Two sloping braces steady the fixed aluminium mast of our platform in its upper part. We need the cross-piece behind the mast that joins their two ears to it.

Datum: the mast's rear face, its middle plane, and the height of the braces' upper bolts. The mast is 200 mm wide, with four 11 mm holes at y ±50, z ±25. The ears are 10 mm steel plates, 110 high, that stand fore and aft beside the mast. Their inner faces are at y ±120, and they reach from 27 mm behind the rear face to 43 ahead. A loose nut plate, 32 mm wide, lies against each ear's inner face, centred 17 mm ahead of the datum, and must not turn while its bolt is tightened.

The braces, 30 mm wide, lie against the ears' outer faces and hold 3 kN fore or aft. As they lean 18 degrees from upright, that brings 9.2 kN up or down. Outdoors; 60 a year.

A flat plate across the mast's back is the shortest way from ear to ear. At 240 mm long, its ends butt against the ears' inner faces for welding. Its front face lies on the mast, only 1 mm behind the nut plates, so they can't turn.

I take S355, 90 × 12 mm. The section through the bolt holes decides. Each brace brings 1.5 kN fore and aft, 95 mm outside the bolts: 143 N·m on a net 68 × 12, or 87 MPa. Its 4.6 kN up or down adds 35 MPa, so about 120 in all. Acting 23 mm ahead of the plate's middle, it also twists the plate, with about 30 MPa of shear.

Four 11 mm holes match the mast's for M10 bolts. At 90 mm high, each has 14.5 mm of steel to the edge.

It is laser-cut with its holes, so it needs no machining, then welded to the ears and powder-coated. The welds run along the rear, top and bottom edges of its ends. The front edges stay free of weld, as a fillet there would keep the nut plates off the ears.

The part in FreeCAD (millimetres):

```python
"""Yoke, drawn lying flat: x runs across the mast (the brief's y) and y upward (its z), from the middle plane and the height of the braces' upper bolts.
Its rear face is on z = 0; the face at z = 12 lies on the mast."""

import FreeCAD as App
import Part
from FreeCAD import Vector

SIDES = (-1, 1)  # right, left
CLEAR = {3: 3.4, 4: 4.5, 5: 5.5, 6: 6.6, 8: 9, 10: 11, 12: 13.5, 16: 17.5}  # clearance holes
BRACE_PIN = (-184, 1745)
YOKE = (240, 90, 12)
YOKE_BOLT = (50, 25)


def round_holes(d, spots, depth):
    return [Part.makeCylinder(d / 2, depth, Vector(x, y, 0)) for x, y in spots]


YOKE_BOLTS = [(s * YOKE_BOLT[0], BRACE_PIN[1] + t * YOKE_BOLT[1]) for s in SIDES for t in SIDES]
size = YOKE
radius = 1
hole_d = CLEAR[10]
spots = [(y, z - BRACE_PIN[1]) for y, z in YOKE_BOLTS]

plate = Part.makeBox(size[0], size[1], size[2], Vector(-size[0] / 2, -size[1] / 2, 0))
corners = [e for e in plate.Edges if abs(e.CenterOfMass.z - size[2] / 2) < 1e-6]
plate = plate.makeFillet(radius, corners)

result = plate.cut(round_holes(hole_d, spots, size[2]))
Part.show(result)
```
